The long shaft of an immersion coolant pump runs in a ceramic guide bush near its lower end. This part holds the bush on a fixed plate between two stages. Heights count from the plate's upper face.

- Plate: 1 mm stainless 304, with a 17.5 mm hole on the shaft's axis.
- Bush: silicon carbide, 20.92 mm outside, 7 mm long, standing on the plate. Two opposite dogs on its top are 3.6 mm wide and reach 8.2 mm. It must neither turn nor lift out.
- Shaft sleeve: 16 mm across, turning at 3,450 rpm through the bush and beyond it.
- Side load from the shaft: about 110 N.
- Coolant flows inward round this part at 6 m³/h, then up into a turning impeller eye. The eye is 36 mm across inside and begins 8 mm above the plate.
- Coolant temperature: up to 90 °C.
- Yearly number: 10,000.

Steel grows more than silicon carbide. Over 70 K, a 21 mm bore gains about 21 × 13 × 10⁻⁶ × 70 = 0.02 mm on the bush, so a press fit would slacken in hot coolant. The holder is therefore a loose cap that locks the bush by shape. It is turned from 304 tube and welded to the plate.

- **Bore:** 21 mm, or 0.04 mm a side round the bush.
- **Lip:** 1 mm thick with an 18 mm hole. It overlaps the bush by about 1.5 mm, leaves it 0.2 mm of end play and clears the sleeve by 1 mm a side.
- **Slot:** 4 mm wide and 1.2 mm deep, milled straight across the lip. It takes both dogs with 0.2 mm a side and stops the bush from turning.
- **Outside:** 24 mm, for a 1.5 mm wall. In the 36 mm eye this leaves π/4 × (36² − 24²) = 565 mm², so 6 m³/h passes at 2.9 m/s.

The part in CadQuery (millimetres):

```python
"""Bush holder. A cap over the bush; its lip is slotted for the dogs.

Drawn upside down: Z = 0 is the lip's outer face, and the open rim at Z = 8.2 stands on the plate.
"""

import cadquery as cq

BUSH_L = 7
DOG_SLOT = 4
HOLDER_D, HOLDER_BORE, HOLDER_L, LIP_D, LIP_T = 24, 21, 8.2, 18, 1

holder = (
    cq.Workplane("XY")
    .circle(HOLDER_D / 2)
    .circle(LIP_D / 2)
    .extrude(HOLDER_L)
)
bore = (
    cq.Workplane("XY", origin=(0, 0, LIP_T))
    .circle(HOLDER_BORE / 2)
    .extrude(HOLDER_L - LIP_T)
)
dog_slot = cq.Workplane("XY").box(
    HOLDER_D + 2, DOG_SLOT, HOLDER_L - BUSH_L, centered=(True, True, False)
)

result = holder.cut(bore).cut(dog_slot)
```
